Under the soft surface of each shear grip there has to be a firm body that joins it to the handle tube. Measured back from the tube's front mouth, this body covers the stretch from 95 mm to 264 mm, where a separate end piece meets it on a plane slanted by 20 degrees. The tube is a powder-coated flat oval, 34 x 24 mm outside, and the grip will be fixed to it with polyurethane glue. The soft layer is moulded over this body, needs 1.5 mm of depth and finishes at 43 x 33 mm. A hand squeezes with 150 N, and a jerk along the handle may reach 700 N. The grip is used in wet and sun. Make 200,000 a year.

With the soft layer taken off, the outside is 40 x 30 mm. PA6-GF30 keeps that shape under the hand and withstands the pressure of the second shot.

A bore 169 mm long cannot be moulded straight. Two cores meet in the middle, and the bore opens by 0.5 degrees toward each end. The glue gap is therefore 0.15 mm a side in the middle and about 0.9 mm at the ends, and the wall thins from 2.85 to about 2.1 mm.

Such a loose bore would let the grip sit crooked while the glue sets. Four straight ribs along it stand 0.1 mm off the tube and centre it. The glue is lightly loaded: 700 N over some 16,000 mm² is about 0.04 MPa.

The rear is cut at the 20 degrees of the joint. The front is square, which gives the soft layer a clean step to close over.

CAD program (OpenSCAD, mm):

```openscad
/* Grip core. The hard first shot, under the soft skin

x runs forward along the tube's axis, from a point 7 mm behind the tube's front mouth; y runs outward, across the tube's width.
*/

$fn = 96;

draft = 0.5;
snug = 0.1;
tube_w = 30;
tube_h = 20;
outer = 2;
grip = 6.5;
seam_x = -257;
seam_slant = 20;
skin_t = 1.5;
core_x = -88;
glue_line = 0.15;
past = 10;  // how far a body runs on before it is cut aslant
eps = 0.1;  // how far a cutter overlaps the face that it opens

end_x = seam_x - past;
middle = (core_x + seam_x) / 2;
oval_y = (tube_w - tube_h) / 2;  // centres of an oval's round ends

// An oval that stands off a 30 x 20 one; the tube's outside is the oval at outer.
module oval(off) {
    hull()
        for (y = [-oval_y, oval_y])
            translate([y, 0]) circle(r = tube_h / 2 + off);
}

// Extrudes a profile, drawn in y and z, from one x to another.
module along_x(from, to) {
    translate([from, 0, 0])
        rotate([90, 0, 90])
            linear_extrude(to - from) children();
}

// A drafted bore that widens from start to mouth, and on past the mouth by eps.
module flare(start, mouth, off) {
    run = mouth - start;
    length = abs(run) + eps;
    r = tube_h / 2 + off;
    hull()
        for (y = [-oval_y, oval_y])
            translate([start, y, 0])
                rotate([0, 90 * sign(run), 0])
                    cylinder(h = length, r1 = r, r2 = r + length * tan(draft));
}

module ribs() {
    along_x(end_x - 2 * eps, core_x + 2 * eps)
        difference() {
            for (side = [0, 1])
                mirror([side, 0])
                    translate([oval_y, 0])
                        for (angle = [-45, 45])
                            rotate(angle)
                                translate([tube_h / 2 + outer, 0])
                                    square([5, 2], center = true);
            oval(outer + snug);
        }
}

// Drafted both ways from the middle, for a line of polyurethane glue all along; its ribs clear the tube's coat
module core_bore() {
    difference() {
        union() {
            flare(middle, core_x, outer + glue_line);
            flare(middle, end_x, outer + glue_line);
        }
        ribs();
    }
}

module core_body() {
    along_x(end_x, core_x) oval(grip - skin_t);
}

// All that lies behind an upright plane across the handle, turned outward by angle.
module behind(x, angle) {
    translate([x, 0, 0])
        rotate([0, 0, angle])
            translate([-3 * past, -50, -50])
                cube([3 * past, 100, 100]);
}

difference() {
    core_body();
    behind(seam_x, seam_slant);
    core_bore();
}
```
